Inside each rubber cone of a 15 kV cable junction, a live conductor leads 200 A from a screwed-in spring contact down to a copper bar. Heights start at the bar's face, where there is a blind cup 12 mm across and 7 mm deep for brazing. The cone's tip is 85.9 mm up. The contact screws in from the tip: its M12 x 1 shank is 15 mm long, and its 14.5 mm collar must seat 36 mm below the tip. Above the collar its 12 mm fingers need air round them to spread, but that air must not lie in the electric field. The contact is tightened to 12 Nm. The rubber, moulded round this part, must hold it against pulling. An earthed sleeve of 41 mm bore surrounds its lower part, and 10 mm of rubber is wanted there. Make 8,000 a year.

The post is a copper ETP rod, 18 mm across, which leaves 11.5 mm of rubber inside the sleeve. It runs right up to the tip as a tube round the contact. Tube and contact are at the same voltage, so the air between them sees no field.

The well is 15 mm across and 36 mm deep: a quarter of a millimetre round the collar and 1.5 mm round the fingers. Below its flat floor the M12 x 1 thread runs 18.5 mm deep, 3.5 mm past the shank. The copper round the thread is 141 mm2, or 1.4 A/mm2.

A waist between 8 and 26 mm up, 15 mm across at its narrowest, gives the rubber a hold. At 12 Nm it sees 18 MPa in shear.

The peg, 11.9 x 6.5 mm, leaves a brazing gap in the cup and room for filler under it.

Everything is round, so it is turned in two chuckings, with the well and thread made from one end.

CAD program (FreeCAD, mm):

```python
"""Post."""

import math

import FreeCAD as App
import Part
from FreeCAD import Vector

CONE_L = 47.9
COLLAR_H = 22.5
BODY_H = 41
SHOULDER_Z = BODY_H + COLLAR_H
TIP_Z = SHOULDER_Z + CONE_L
BAR_T = 10
CUP_D, CUP_DEPTH, CUP_CHAMFER = 12, 7, 0.5  # blind, so that the bar's back stays smooth
PEG_D, PEG_L = CUP_D - 0.1, CUP_DEPTH - 0.5  # brazing gap, and room for the filler under the peg
BAR_Z = (BODY_H - BAR_T) / 2
POST_Z = BAR_Z + BAR_T
POST_D, POST_L = 18, TIP_Z - POST_Z
WAIST_D, WAIST_FROM, WAIST_TO, WAIST_RAMP = 15, 8, 26, 3
FINE_PITCH = 1
WELL_D, WELL_DEPTH, TAP_DEPTH, DRILL_DEPTH = 15, 36, 18.5, 21
CONTACT_D = 12


def point_depth(d):
    """Length of a 118 degree drill point."""
    return d / 2 / math.tan(math.radians(59))


def post_form():
    r, waist = POST_D / 2, WAIST_D / 2
    points = [(0, 0), (r, 0), (r, WAIST_FROM), (waist, WAIST_FROM + WAIST_RAMP), (waist, WAIST_TO - WAIST_RAMP), (r, WAIST_TO),
              (r, POST_L), (0, POST_L), (0, 0)]
    profile = Part.Face(Part.makePolygon([Vector(x, 0, z) for x, z in points]))
    return profile.revolve(Vector(0, 0, 0), Vector(0, 0, 1), 360)


core_d, seat = CONTACT_D - FINE_PITCH, POST_L - WELL_DEPTH

peg = Part.makeCylinder(PEG_D / 2, PEG_L, Vector(0, 0, -PEG_L))
peg = peg.makeChamfer(CUP_CHAMFER, [e for e in peg.Edges if abs(e.CenterOfMass.z + PEG_L) < 0.01])
post = post_form().fuse(peg)

post = post.cut(Part.makeCylinder(WELL_D / 2, WELL_DEPTH, Vector(0, 0, seat)))
post = post.cut(Part.makeCylinder(CONTACT_D / 2, TAP_DEPTH, Vector(0, 0, seat - TAP_DEPTH)))
post = post.cut(Part.makeCylinder(core_d / 2, DRILL_DEPTH, Vector(0, 0, seat - DRILL_DEPTH)))
tip = point_depth(core_d)
post = post.cut(Part.makeCone(0, core_d / 2, tip, Vector(0, 0, seat - DRILL_DEPTH - tip)))

result = post.removeSplitter()
Part.show(result)
```
